In a pipe wrench, the moving jaw's threaded shank (25.4 × 12 mm) slides and rocks in a cast aluminium passage; this part lines the passage, passes on side load, and helps a coil spring to centre the shank. Measure from the shank's axis at the nut's seat, and toward the jaws. The front wall is 13.7 mm out and leans away by 2.8°, the forward limit of rock. A recess in it, 17.1 out, ends at a shoulder 42.3 along, and the plain wall resumes beyond. One roof stands 8.2 mm off mid-plane, the other 6.8. Behind, a channel 20.5 out runs from 11 along to the mouth; in it, 24 along, an 11 mm coil pushes forward with 24 N. Hard pulls put 8.4 kN on the front wall near the nut. It goes in from the jaw end and must stay put; 8,000 a year.

One strip of hard spring steel, 0.8 mm thick, can be both bearing and spring, and a progressive die makes it in one pass. A strap crosses the shank under the higher roof, with three tabs bent down from it at a radius of four thicknesses.

The front tab nearest the nut is a solid land, 11.5 × 8.8 mm. It spreads 8.4 kN over the aluminium, where bare thread crests would dig in deeper, but not evenly: 83 MPa is only the mean. The crests are round and the land is flat, so they press along its middle, and 0.8 mm of steel widens each contact by only some 1.6 mm. That leaves roughly 21 mm² under load, or 400 MPa, about twice the yield of a good cast alloy. So the wall will take a shallow dent behind the land; repeated hard pulls must show that it stops growing. The land runs on as a tongue 28 mm long, angled 7° into the recess. Its tip stops 1 mm short of the shoulder, which keeps the guide from sliding out. The tongue tapers from 8.8 to 3 mm so that it bends evenly; I estimate 800 to 900 MPa at full rock, to be tested.

A 5 mm bridge beyond the tongue meets the plain wall and makes the forward stop. Behind, a 14 mm pad takes the coil. Its ends flare outward by 30°, so they cup the coil and let the thread slide past.

CAD program (CadQuery, mm):

```python
"""Leaf guide. A strap over one flat of the shank, with three tabs bent down from it. In front: a land that takes the shank's side load
and runs on as the tapered tongue, and a bridge for the front stop. Behind: a pad for the coil, flared at both ends.
The origin is on the shank's axis at the nut's seat. The jaws lie toward -Y, the front toward +X and the higher roof toward +Z."""

import math

import cadquery as cq
from cadquery.selectors import NearestToPointSelector

COIL_Y = -24
STRIP, BEND_R, GUIDE_HALF, PLATE_Z = 0.8, 3.2, 12.8, (-5, 3.8)
LAND_Y, BRIDGE_Y, STRAP_W, STRAP_CORNER, RELIEF_X, RELIEF_R = (-8, -2), (-47.5, -42.5), 11, 3, 8.5, 2
TONGUE_Y, TONGUE_L, TONGUE_ANGLE = -13.5, 28, 7
TONGUE_TAPER = 2.9  # off each edge at the tip, so that the tongue bends evenly along its length
PAD_L, FLARE_L, FLARE_ANGLE = 14, 5, 30
STRAP_TOP = PLATE_Z[1] + BEND_R + STRIP

x, near, far = GUIDE_HALF + STRIP / 2, COIL_Y + STRAP_W / 2, COIL_Y - STRAP_W / 2
(low, high), y0, knee = PLATE_Z, COIL_Y - PAD_L / 2, TONGUE_Y + 0.4


def arch(half, top, r):
    """A block along Y with its two top edges rounded."""
    return (
        cq.Workplane("XY", origin=(0, BRIDGE_Y[0], low))
        .box(2 * half, -BRIDGE_Y[0], top - low, centered=(True, False, False))
        .edges("|Y and >Z")
        .fillet(r)
    )


def tab(start, bend, length, angle):
    """An upright strip on the +X side, from start towards -Y, bent outwards at bend."""
    a, h, middle = math.radians(angle), STRIP / 2, (low + high) / 2
    mitre = h * math.tan(a / 2)
    tip_x, tip_y = x + length * math.sin(a), bend - length * math.cos(a)
    dx, dy = h * math.cos(a), h * math.sin(a)
    return (
        cq.Workplane("XY", origin=(0, 0, low))
        .polyline([(x - h, start), (x - h, bend - mitre), (tip_x - dx, tip_y - dy),
                   (tip_x + dx, tip_y + dy), (x + h, bend + mitre), (x + h, start)])
        .close()
        .extrude(high - low)
        .edges(NearestToPointSelector((x - h, bend - mitre, middle)))
        .fillet(BEND_R + STRIP)
        .edges(NearestToPointSelector((x + h, bend + mitre, middle)))
        .fillet(BEND_R)
    )


strap = (
    cq.Workplane("XY", origin=(0, 0, -10))
    .polyline([(20, LAND_Y[1]), (STRAP_CORNER, LAND_Y[1]), (-RELIEF_X, near), (-20, near),
               (-20, far), (-RELIEF_X, far), (STRAP_CORNER, BRIDGE_Y[0]), (20, BRIDGE_Y[0])])
    .close()
    .extrude(20)
    .edges(NearestToPointSelector((STRAP_CORNER, LAND_Y[1], 0)))
    .fillet(3)
    .edges(NearestToPointSelector((-RELIEF_X, near, 0)) + NearestToPointSelector((-RELIEF_X, far, 0)))
    .fillet(1)
)

window = (
    cq.Workplane("YZ")
    .polyline([(LAND_Y[0], high), (LAND_Y[0], 10), (BRIDGE_Y[1], 10), (BRIDGE_Y[1], -10), (knee, -10), (knee, high)])
    .close()
    .extrude(20)
    .edges(NearestToPointSelector((10, LAND_Y[0], high)))
    .fillet(RELIEF_R)
)
relief = (
    cq.Workplane("XY", origin=(RELIEF_X, BRIDGE_Y[1], -10))
    .box(20 - RELIEF_X, LAND_Y[0] - BRIDGE_Y[1], 20, centered=False)
    .edges("|Z")
    .fillet(1)
)
window = window.intersect(relief)

tongue = tab(LAND_Y[1], TONGUE_Y, TONGUE_L, TONGUE_ANGLE)
flare = tab(COIL_Y, y0, FLARE_L, FLARE_ANGLE).mirror("YZ")
pad = flare.union(flare.mirror("XZ", (0, COIL_Y, 0)))

guide = (
    arch(GUIDE_HALF + STRIP, STRAP_TOP, BEND_R + STRIP)
    .cut(arch(GUIDE_HALF, STRAP_TOP - STRIP, BEND_R))
    .intersect(strap)
    .cut(window)
    .union(tongue)
    .union(pad)
)
for edge, taper in ((low, TONGUE_TAPER), (high, -TONGUE_TAPER)):
    guide = guide.cut(
        cq.Workplane("YZ")
        .polyline([(TONGUE_Y, edge), (TONGUE_Y - TONGUE_L, edge + taper), (TONGUE_Y - TONGUE_L, edge)])
        .close()
        .extrude(20)
    )

result = guide
```
